A soft air-powered glove for a left hand needs a cuff round a wrist 64 mm across. The glove's hand panels, also 64 mm across over their outside, run in under the cuff's front edge, by 5 mm on top of the wrist and 27 mm at the thumb side. A strap passes underneath, and its 32 x 19 mm hook patch must grip the cuff's outside a little above the thumb side, wherever the wearer's wrist puts it. An air line is tied to the top, and a snag can pull it with 30 N. A stiff hand has to be laid in from below, and the cuff is worn on sweating skin twice a day. We need 20,000 a year.

The hand comes in from below, so the cuff can't be a closed tube. It is a plain strip of 2 mm neoprene, die cut about 200 mm long and 60 mm wide and laid round the wrist through 348 degrees. The open 12 degrees leave a slit of about 7 mm under the wrist, toward the little finger, where the strap can bridge it.

Inside, the strip lies at 32 mm radius, flush on the hand panels. Its whole outer face is loop, so the hook patch holds wherever it lands and no separate loop patch is needed. The 60 mm length takes in the 27 mm lap at the thumb side and still leaves 33 mm on the bare wrist. The strip is unbroken on top, where the air line's 30 N comes in. Both ends are cut square, so strips nest on the sheet without waste between them.

CAD program (CadQuery, mm):

```python
"""Cuff, about the wrist's axis: rear edge at x = 0, front edge at x = 60, z to the top of the wrist, y to the little finger's side."""

import cadquery as cq

CLOTH = 2
CUFF_R, CUFF_LENGTH = 34, 60
CUFF_FROM, CUFF_TO = 66, 414  # it opens under the wrist
r = CUFF_R - CLOTH
thick = CLOTH
start = CUFF_FROM
end = CUFF_TO
x0 = 0
x1 = CUFF_LENGTH

result = (
    cq.Workplane("XY")
    .transformed(rotate=(-start, 0, 0))
    .moveTo(x0, r)
    .rect(x1 - x0, thick, centered=False)
    .revolve(end - start, (0, 0, 0), (-1, 0, 0))
)
```
